Inside a sealed hull, a power converter loses 55 W. The only cool surface near it is the water-cooled lid above. This part leads the heat there, and also holds the converter and a tray of circuit boards.

Datum: centre of the lid's flat inner face; x to the side, z down.

- Lid: M4 threads at x = ±39, 6 mm deep. Lead sockets open 8.5 mm and more from the part's middle plane, on both sides.
- Converter, on one face: 58 mm wide, 61 mm high, centred at z = 50, with M3 screws 48.3 mm apart across and 50.8 mm down.
- Tray, on the other face: M4 screws at x = 0, z = 32 and 68.
- Room at the top: 108 mm bore inside the lid's rim, which reaches 20 mm down. The hull's bore below is wider.
- Rise from lid to the converter's middle: 35 K at most.
- It also carries the tray's earth.
- 60 a year.

Heat decides the section. In aluminium 6061-T6, a bar 60 × 12.7 mm over 50 mm of length warms by 55 × 0.05 / (167 × 0.000762) = 22 K. That leaves 13 K for the pasted joint at the lid. Half the thickness would give 43 K and fail.

The part is a T milled from 12.7 mm plate. Its stem is 60 mm wide, so the converter's whole base lies on metal. It is 82 mm long and ends just below the converter.

At the top, two ears widen it to 92 mm. They enlarge the contact with the lid and hold the M4 screws, which pass up through 11 mm of ear. At 12.7 mm thick, the part stays 2 mm clear of the lead sockets on each side.

The converter's and tray's threads go right through, which makes them easy to tap. The surface stays bare, because an anodised skin would block the earth.

The model, in CadQuery:

```python
"""Heat bridge. It carries converter and tray, and leads the converter's 55 W over thermal paste into the lid.
Here y runs up from the hull tube's lower end, and the lid's inner face is at y = 234: the brief's z is 234 - y.
z runs through the thickness, from the converter's face at 0 to the tray's at 12.7."""

import cadquery as cq

HULL_L = 234
BRIDGE_W, BRIDGE_T, BRIDGE_L, BRIDGE_EAR, BRIDGE_SCREW = 60, 12.7, 82, 11, 39
CONVERTER_Z, CONVERTER_HOLES = 184, [(x, y) for x in (-24.15, 24.15) for y in (-25.4, 25.4)]  # half-brick pattern
TRAY_SCREWS = (166, 202)
CLEAR = {2: 2.4, 2.5: 2.9, 3: 3.4, 4: 4.5, 5: 5.5, 6: 6.6, 8: 8.4}


def mirrored(half, about=0):
    """Corners of a half outline, and the same mirrored about u = about."""
    return [*half, *((2 * about - c[0], *c[1:]) for c in reversed(half))]


SIDES = (1, -1)  # port, starboard

neck, ear = HULL_L - BRIDGE_EAR, BRIDGE_SCREW + 7
bridge = (
    cq.Workplane("XY")
    .polyline(mirrored([(BRIDGE_W / 2, HULL_L - BRIDGE_L), (BRIDGE_W / 2, neck), (ear, neck), (ear, HULL_L)]))
    .close()
    .extrude(BRIDGE_T)
)

# lower corners, ear corners, then the inner corners between neck and ears
bridge = bridge.edges("|Z").edges("<Y").fillet(2)
bridge = bridge.edges("|Z").edges("<X or >X").edges("<Y").fillet(2)
bridge = (
    bridge.edges("|Z")
    .edges(cq.selectors.BoxSelector((-BRIDGE_W / 2 - 1, neck - 1, -1), (BRIDGE_W / 2 + 1, neck + 1, BRIDGE_T + 1)))
    .fillet(5)
)

# M3 taps for the converter, M4 taps for the tray
bridge = (
    bridge.copyWorkplane(cq.Workplane("XY", origin=(0, CONVERTER_Z, BRIDGE_T)))
    .pushPoints(CONVERTER_HOLES)
    .hole(3)
    .copyWorkplane(cq.Workplane("XY", origin=(0, 0, BRIDGE_T)))
    .pushPoints([(0, z) for z in TRAY_SCREWS])
    .hole(4)
)

# M4 clearance holes through the ears
bridge = (
    bridge.copyWorkplane(cq.Workplane("XZ", origin=(0, HULL_L, BRIDGE_T / 2)))
    .pushPoints([(s * BRIDGE_SCREW, 0) for s in SIDES])
    .circle(CLEAR[4] / 2)
    .cutBlind(BRIDGE_EAR)
)

result = bridge
```
